- Part of the drive to a robot's tool flange: a bevel gear at one end, a spur gear at the other. Two of these shafts work side by side in each wrist.
- Datum: the point where the bevel gears' axes cross.
- Bevel gear: spiral, 21 teeth, module 2, bore 15 mm with two opposite 5 mm keyways. With its shims it fills 14 to 32 mm.
- Bearings: two 6205 (25 × 52 × 15) from 58 to 88 mm.
- Spacer: 25.2 mm bore, from 88 to 110 mm.
- Spur gear: 16 mm wide, bore 25 mm with an 8 mm keyway, from 110 to 126 mm.
- The housing's passage between bevel gear and bearings is 47 mm wide.
- Torque 18 N m at peak, reversing; up to 5,700 rpm; in gear oil.
- 1,000 a year.

Everything on this shaft is stacked along it, so I let one thick middle locate both ends. From 32 to 58 mm it is 30 mm in diameter. Its one face stops the bevel gear and its shims, the other the bearings. The bearings, spacer and spur gear are then held by one circlip at 126 mm, and the bevel gear by another at 14 mm.

The 15 mm seat is the tight spot for torque. Two keys, 16 mm long with round ends, share 2,400 N. Each bears on about 2 × 11 mm in the hub, or 55 MPa; a single key would see 110 in a drive that reverses all the time. The spur gear's larger bore needs only one.

The shaft is turned from tempered 42CrMo4, 119 mm long, with milled keyways and ground journals.

The model, in FreeCAD:

```python
"""Cross shaft."""

import FreeCAD as App
import Part
from FreeCAD import Vector

LEAD = 0.6  # lead-in chamfer
SHAFT_CLIP = {15: (14.3, 1.1), 25: (23.9, 1.3)}  # DIN 471: groove, slot
# DIN 6885 A: w, h, l, sunk
KEY_5 = (5, 5, 16, 3)
KEY_8 = (8, 7, 14, 4)
GEAR_W = 16
MITRE_FRONT, MITRE_BACK = 14, 32  # front, back: the circlip and the shoulder, from the apex
SHAFT_TIP = 11
CROSS_SEAT = 58
CROSS_GEAR_AT = 110
CROSS_END = 130


def stepped(steps, start=0, lead=LEAD):
    """The outside of a turned piece from its (diameter, up to) steps, with both ends chamfered."""
    points = []
    for d, to in steps:
        points += [(d / 2, start), (d / 2, to)]
        start = to
    (r0, z0), (r1, z1) = points[0], points[-1]
    return [(r0 - lead, z0), (r0, z0 + lead), *points[1:-1], (r1, z1 - lead), (r1 - lead, z1)]


def turned(outside, start=0):
    """Revolves a shaft about z."""
    profile = stepped(outside, start) + [(0, outside[-1][1]), (0, start)]
    points = [Vector(r, 0, z) for r, z in profile]
    face = Part.Face(Part.makePolygon(points + [points[0]]))
    return face.revolve(Vector(0, 0, 0), Vector(0, 0, 1), 360)


def clipped(d, face, way):
    """The steps of a shaft up to the end of a circlip's groove; the ring bears at face and lies toward way."""
    groove, slot = SHAFT_CLIP[d]
    return [(d, min(face, face + way * slot)), (groove, max(face, face + way * slot))]


def keyway(d, z, key, side=1):
    """A keyway on the +x side of a shaft along z, or on the other."""
    w, h, l, sunk = key
    x = side * (d / 2 - sunk)
    r = w / 2
    low, high = z - l / 2 + r, z + l / 2 - r
    slot = Part.Wire([
        Part.LineSegment(Vector(x, r, low), Vector(x, r, high)).toShape(),
        Part.Arc(Vector(x, r, high), Vector(x, 0, high + r), Vector(x, -r, high)).toShape(),
        Part.LineSegment(Vector(x, -r, high), Vector(x, -r, low)).toShape(),
        Part.Arc(Vector(x, -r, low), Vector(x, 0, low - r), Vector(x, r, low)).toShape(),
    ])
    return Part.Face(slot).extrude(Vector(side * h, 0, 0))


outside = [*clipped(15, MITRE_FRONT, -1), (15, MITRE_BACK), (30, CROSS_SEAT),
           *clipped(25, CROSS_GEAR_AT + GEAR_W, 1), (25, CROSS_END)]
mitre_at = (MITRE_FRONT + MITRE_BACK) / 2
keyways = [keyway(25, CROSS_GEAR_AT + GEAR_W / 2, KEY_8),
           keyway(15, mitre_at, KEY_5),
           keyway(15, mitre_at, KEY_5, -1)]

piece = turned(outside, SHAFT_TIP)
for cut in keyways:
    piece = piece.cut(cut)

result = piece
Part.show(result)
```
